The customer's tool bolts to this plate. An air cylinder's centre rod pushes it out, and two side rods guide it. The plate's back is z = 0, and the stroke axis is its centre.

- Centre rod: 9.96 mm, enters 1.5 mm. An M6 low-head screw, head 10 × 4 mm, holds it.
- Side rods at (13, 13) and (−13, −13): 5.96 mm shoulders at z = 0, M4 studs up to z = 7.6. Their round nuts are 9 mm across and 5.2 mm high.
- Tool: two M5 and two 5 H8 holes on a 20 mm circle. Nothing may stand above the tool face.
- Cap screws at (13, −13) and (−13, 13): an 8 mm hexagon key, 9.1 mm over its corners, must reach them.
- Switches and leads pass at +x, −x and +y, in slots 6.8 mm wide whose floors lie 14 mm from the axis.

Stay within 40 mm square. Stopping loads the centre with about 3,500 N. We build 10,000 a year.

The switch notches and the key holes run straight through, so an extruded 6063-T6 profile brings them at no machining cost. The plate is sawn off, milled and anodised. The seats for all three rods are cut in one set-up, so that the rods stand parallel.

It is 39.5 mm square and 8 mm thick. That depth sinks the nuts in 5.5 mm seats and the centre screw's head in a 4.5 mm seat, all below the tool face.

The stopping force passes through the 2 mm web between the centre screw's head and the rod. In stopping it shears at about 3,500/(π × 10 × 2) = 56 MPa, which 6063-T6 carries.

The stud holes are reamed to 4.1 mm. That locates the plate, yet lets the rods find their own line before the nuts are tightened. Key holes of 9.4 mm clear the key, and the tool's threads and dowel holes fit between these seats.

CAD program (CadQuery, mm):

```python
"""Yoke plate."""

import math
import cadquery as cq

CORNER_PITCH = 26  # mounting square TG of ISO 21287, bore 25
FLANK_R = 14  # the side faces ease toward the corners
FLANK_DROP = 2.2
DIE_R = 0.4
SLOT_FLOOR = 14  # from the axis
SLOT_MOUTH = 6.8  # at the outer face
NOTCH_W, NOTCH_H = 8.5, 3.7  # the plate's notches only let switches and their leads pass
NOTCH_CHANNEL_W, NOTCH_CHANNEL_DEPTH = 5.5, 0.3  # along the floor of each notch
EDGE_BREAK = 0.2
LEAD_IN = 0.3
M5 = (5, 0.8)
ROD_D = 10
PLATE_W = 39.5
PLATE_T = 8
KEY_HOLE_D = 9.4  # lets an 8 mm hexagon key, 9.1 over its corners, reach the collar screws
TOOL_CIRCLE = 20
DOWEL_D = 5  # H8 once anodised, for ISO 2338 pins
CENTRE_SEAT_D = 12
CENTRE_SEAT_DEPTH = 4.5
CENTRE_HOLE_D = 6.4
ROD_SEAT_DEPTH = 1.5  # H8, pilots the plate on the rod
GUIDE_SEAT_D = 9.6
GUIDE_SEAT_DEPTH = 5.5
GUIDE_HOLE_D = 4.1  # reamed: the studs' necks clock the plate, with just the play that the rods need to line up in the cylinder
GUIDE_SPOTS = [(s * CORNER_PITCH / 2, s * CORNER_PITCH / 2) for s in (1, -1)]
COLLAR_SPOTS = [(x, -y) for x, y in GUIDE_SPOTS]
TAPPED_SPOTS = [(s * TOOL_CIRCLE / math.sqrt(8), s * TOOL_CIRCLE / math.sqrt(8)) for s in (1, -1)]
DOWEL_SPOTS = [(x, -y) for x, y in TAPPED_SPOTS]


def tan(degrees):
    return math.tan(math.radians(degrees))


def rims(body, d, z):
    """The round edges of a diameter at this height."""
    circles = body.edges("%CIRCLE").vals()
    return [e for e in circles if abs(2 * e.radius() - d) < 1e-3 and abs(e.Center().z - z) < 1e-3]


def notch(depth):
    """One side of the plate's notch, from its floor outward."""
    return [(-NOTCH_CHANNEL_DEPTH, NOTCH_CHANNEL_W / 2 - NOTCH_CHANNEL_DEPTH / tan(30)), (0, NOTCH_CHANNEL_W / 2),
            (0, NOTCH_W / 2), (NOTCH_H, NOTCH_W / 2), (NOTCH_H, SLOT_MOUTH / 2), (depth, SLOT_MOUTH / 2)]


def plate_blank():
    """The extruded outline: a flat port face and three faces with a notch each."""
    half = PLATE_W / 2
    corner = half - FLANK_DROP
    straight = half - math.sqrt(FLANK_R**2 - (FLANK_R - FLANK_DROP) ** 2)
    blank = (
        cq.Workplane("XY")
        .moveTo(corner, -half)
        .radiusArc((half, -straight), -FLANK_R)
        .lineTo(half, straight)
        .radiusArc((corner, half), -FLANK_R)
        .lineTo(-corner, half)
        .radiusArc((-half, straight), -FLANK_R)
        .lineTo(-half, -straight)
        .radiusArc((-corner, -half), -FLANK_R)
        .close()
        .extrude(PLATE_T)
    )
    side = [(SLOT_FLOOR + x, y) for x, y in notch(half - SLOT_FLOOR)]
    cutter = cq.Workplane("XY").polyline([(x, -y) for x, y in side] + side[::-1]).close().extrude(PLATE_T)
    for angle in (0, 90, 180):
        blank = blank.cut(cutter.rotate((0, 0, 0), (0, 0, 1), angle))
    # the flanks run smoothly into the side faces, every other corner is rounded
    return blank.edges("|Z").filter(lambda e: abs(abs(e.Center().y) - straight) > 0.01).fillet(DIE_R)


plate = (
    plate_blank()
    .faces("|Z").edges().chamfer(EDGE_BREAK)
    .faces(">Z").workplane(origin=(0, 0, PLATE_T))
    .pushPoints(DOWEL_SPOTS).hole(DOWEL_D)
    .pushPoints([(0, 0)]).cboreHole(CENTRE_HOLE_D, CENTRE_SEAT_D, CENTRE_SEAT_DEPTH)
    .pushPoints(GUIDE_SPOTS).cboreHole(GUIDE_HOLE_D, GUIDE_SEAT_D, GUIDE_SEAT_DEPTH)
    .pushPoints(COLLAR_SPOTS).hole(KEY_HOLE_D)
    .pushPoints(TAPPED_SPOTS).hole(M5[0])
    .cut(cq.Workplane("XY").circle(ROD_D / 2).extrude(ROD_SEAT_DEPTH))
)
plate = plate.newObject(rims(plate, CENTRE_SEAT_D, PLATE_T) + rims(plate, ROD_D, 0)).chamfer(LEAD_IN)
plate = plate.newObject(
    rims(plate, GUIDE_SEAT_D, PLATE_T) + rims(plate, DOWEL_D, PLATE_T) + rims(plate, GUIDE_HOLE_D, 0)
).chamfer(EDGE_BREAK)

result = plate
```
